The carriage of an overhead crane is a flat welded ladder. This is the member that closes it at each end.

Datum: the middle of the member's length.

- It fits between two side tubes whose inner faces are 1,021.9 mm apart. They are 76.2 mm high.
- Two short tubes, 38.1 mm wide and 76.2 mm high, meet one of its sides 240 mm left and right of the middle.
- Top and bottom should lie flush with these neighbours. A valve plate rests on one member, and hoses are tied across the other.
- At the 125% test, each short tube passes on up to 1.7 kN downward.
- All joints are welded; dry hall.

Make 80 a year.

The load is bending from two forces, each 271 mm from an end: 1.7 kN × 0.271 m = 0.46 kN m if the ends are taken as free to turn. A closed box tube suits this, and it also gives flat faces for butt-welding its neighbours.

I take S235 tube, 76.2 mm high, 38.1 mm wide and 3 mm thick. The height makes it flush with the other members. Its section modulus is about 11.9 cm³, so the stress is 39 MPa, well inside what mild steel takes at a weld.

The piece is sawn square to 1,021.9 mm and needs no holes: the valve plate is welded on, and the hoses are held by ties round the tube. The 5 mm corner radius is kind to those ties. It is painted with the finished ladder.

CAD program (CadQuery, mm):

```python
"""Outer rung."""

import cadquery as cq

GIRDER_X = 530
RUNG_W, RUNG_H, RUNG_WALL, RUNG_R = 38.1, 76.2, 3, 5  # a box tube
RUNG_L = 2 * GIRDER_X - RUNG_W


x0 = -RUNG_L / 2
length = RUNG_L

bore = (
    cq.Workplane("YZ")
    .workplane(offset=x0)
    .rect(RUNG_W - 2 * RUNG_WALL, RUNG_H - 2 * RUNG_WALL)
    .extrude(length)
    .edges("|X")
    .fillet(RUNG_R - RUNG_WALL)
)

tube = (
    cq.Workplane("YZ")
    .workplane(offset=x0)
    .rect(RUNG_W, RUNG_H)
    .extrude(length)
    .edges("|X")
    .fillet(RUNG_R)
    .cut(bore)
)

result = tube
```
